Carrier from which a 90 g steadied camera hangs, inside a box under a drone's nose. Datum: the pan axis and the plate's underside, x forward, mm.
- Four soft dampers on a 25 square hold it; their 4 mm necks button through 2 mm of plate.
- The box is 35 square inside; its floor lies 6 below, open to 13.5 from the axis all round and to 16.7 straight ahead, where the opening is 8 wide.
- Pan motor underneath: 20 across, M2 screws on a 14 circle at 45°, bore 5 for cables. Its own lead comes up 8 ahead of the axis.
- A 31 square circuit board lies above, 2 clear of the plate, screwed at (12.7, 0) and (0, ±12.7).
- Pan must stop at ±124°. The turning arm has a lug, out to radius 14.5, top 11 below the datum, flanks ±134.4° from forward.
- Motor peak 0.02 N m; 300 a year.

One piece has to hold motor, board and dampers and also stop the pan. At 300 a year, PA12 printed in powder gives the plate with all its bosses and needs no mould.

The plate is 32 square, which leaves 1.5 mm to the box on each side for the dampers to move, and 2 thick for their necks. Three 4.6 mm bosses carry the board 2 mm up. They also reach 4 down, for 6.8 mm of pilot hole, and still clear the floor by 2 and the motor by 0.4.

The front boss goes on down to 13.5 and becomes the pan stop, lapping the lug by 2.5. At radius 12.7 its half width covers 10.4°, so the lug's flanks meet it at 124°. The motor's peak presses it with only 1.6 N, about 2 MPa at its root.

A 7 mm hole passes the cables and their plugs, with a 3 mm slot running forward for the motor's own lead.

The part in CadQuery (millimetres):

```python
"""Damper plate."""

import math
import cadquery as cq

M2_CLEAR = 2.4
SELF_TAP_PILOT = 1.7
DAMPER_PITCH = 25
DAMPER_NECK = 4
CARRIER_SIZE, CARRIER_T, CARRIER_R = 32, 2, 3.5
BOSS_R = 12.7
BOSS_D = 4.6
BOSS_ABOVE = 2
BOSS_BELOW = 4
PAN_LEAD_R, CARRIER_HOLE_D, LOOM_SLOT_W = 8, 7, 3  # ways for the looms and their plugs
GM_H = 8
GM_PCD = 14
LINK_T = 5.5
SWAY = 2  # room for the dampers' travel over the pan arm
PAN_LUG_H = 4.5
PAN_LUG_LAP = 2.5


def both_sides(points):
    return [(x, side * y) for x, y in points for side in (1, -1)]


def square(x, pitch):
    return both_sides([(x + pitch / 2, pitch / 2), (x - pitch / 2, pitch / 2)])


def circle_of(radius, count, start=0):
    return [(radius * math.cos(a), radius * math.sin(a)) for a in (math.radians(start + 360 * k / count) for k in range(count))]


BOSS_HOLES = [(BOSS_R, 0), *both_sides([(0, BOSS_R)])]
DAMPER_HOLES = square(0, DAMPER_PITCH)
GM_HOLES = circle_of(GM_PCD / 2, 4, 45)


def loom_way():
    slot = (
        cq.Workplane("XY")
        .center(PAN_LEAD_R / 2, 0)
        .slot2D(PAN_LEAD_R + LOOM_SLOT_W, LOOM_SLOT_W)
        .extrude(CARRIER_T)
    )
    return cq.Workplane("XY").circle(CARRIER_HOLE_D / 2).extrude(CARRIER_T).union(slot)


top, stop_end = CARRIER_T + BOSS_ABOVE, GM_H + SWAY + LINK_T - PAN_LUG_H + PAN_LUG_LAP
plate = (
    cq.Workplane("XY")
    .box(CARRIER_SIZE, CARRIER_SIZE, CARRIER_T, centered=(True, True, False))
    .edges("|Z")
    .fillet(CARRIER_R)
)
gm_holes = cq.Workplane("XY").pushPoints(GM_HOLES).circle(M2_CLEAR / 2).extrude(CARRIER_T)
damper_holes = cq.Workplane("XY").pushPoints(DAMPER_HOLES).circle(DAMPER_NECK / 2).extrude(CARRIER_T)
plate = plate.cut(gm_holes).cut(damper_holes).cut(loom_way())

boss_top = cq.Workplane("XY", origin=(0, 0, top))
stop = boss_top.pushPoints(BOSS_HOLES[:1]).circle(BOSS_D / 2).extrude(-(top + stop_end))
bosses = boss_top.pushPoints(BOSS_HOLES[1:]).circle(BOSS_D / 2).extrude(-(top + BOSS_BELOW))
pilots = boss_top.pushPoints(BOSS_HOLES).circle(SELF_TAP_PILOT / 2).extrude(-(top + BOSS_BELOW - 1.2))

result = plate.union(stop).union(bosses).cut(pilots)
```
